When a watch hand comes off, something must hold it on the remover's two jaw blades. That is this plunger's job, with 0.3 to 1 N from a light spring. Heights are from its lower face, which stands on the shut blades.

It slides in a 1.6 mm bore whose mouth is at 9.3 and whose blind end is at 29.5. The mouth has a recess 3.0 mm across and 1.5 mm deep. The plunger must be able to rise 8.3 mm. The spring, 1.45 mm across, needs at least 13 mm above the plunger at rest.

A 0.8 mm cross pin with a slightly larger knurled middle is pressed through it at 15.3 and keeps it captive. With the jaws open the plunger hangs 0.3 mm lower. The closing blades then arrive from both sides, their tops about 0.3 mm above its face, and must lift it. Make 5,000 a year.

The blades arrive above the plunger's lower face, so a square-edged pad would be hit on its side. The pad therefore starts with a 1.5 mm face and widens to 2.7 mm over 0.5 mm of height. The blades run in under this cone and lift the plunger.

At 2.7 mm the pad enters the 3.0 mm recess. It is 2.5 mm long, so its top meets the recess floor after exactly the 8.3 mm of rise.

The stem is 1.5 mm, free in the bore, and gives the spring a flat end. Total length is 16.3 mm, which leaves 13.2 mm for the spring. The cross hole is 0.8 mm and leaves about 0.35 mm of steel on each side at the middle of the stem, enough for a light pin that only keeps the plunger captive.

I turn it from free-cutting steel, drill the hole in a jig and nickel plate it.

The part in FreeCAD (millimetres):

```python
"""Plunger, lying on its side: heights run along +X from its lower face at X = 0."""

import FreeCAD as App
import Part
from FreeCAD import Vector

PLUNGER_D, PAD_D, PAD_L = 1.5, 2.7, 2.5
PAD_FACE_D, PAD_CONE_L, PLUNGER_L, CROSS_AT = 1.5, 0.5, 16.3, 15.3
CROSS_D = 0.8


def plunger_profile():
    pad = [(0, PAD_FACE_D / 2), (PAD_CONE_L, PAD_D / 2), (PAD_L, PAD_D / 2)]  # the closing blades lift it by its cone
    points = [(0, 0), *pad, (PAD_L, PLUNGER_D / 2), (PLUNGER_L, PLUNGER_D / 2), (PLUNGER_L, 0), (0, 0)]
    return Part.Face(Part.makePolygon([Vector(x, y, 0) for x, y in points]))


plunger = plunger_profile().revolve(Vector(0, 0, 0), Vector(1, 0, 0), 360)
cross_hole = Part.makeCylinder(CROSS_D / 2, 2 * PLUNGER_D, Vector(CROSS_AT, -PLUNGER_D, 0), Vector(0, 1, 0))

result = plunger.cut(cross_hole)
Part.show(result)
```
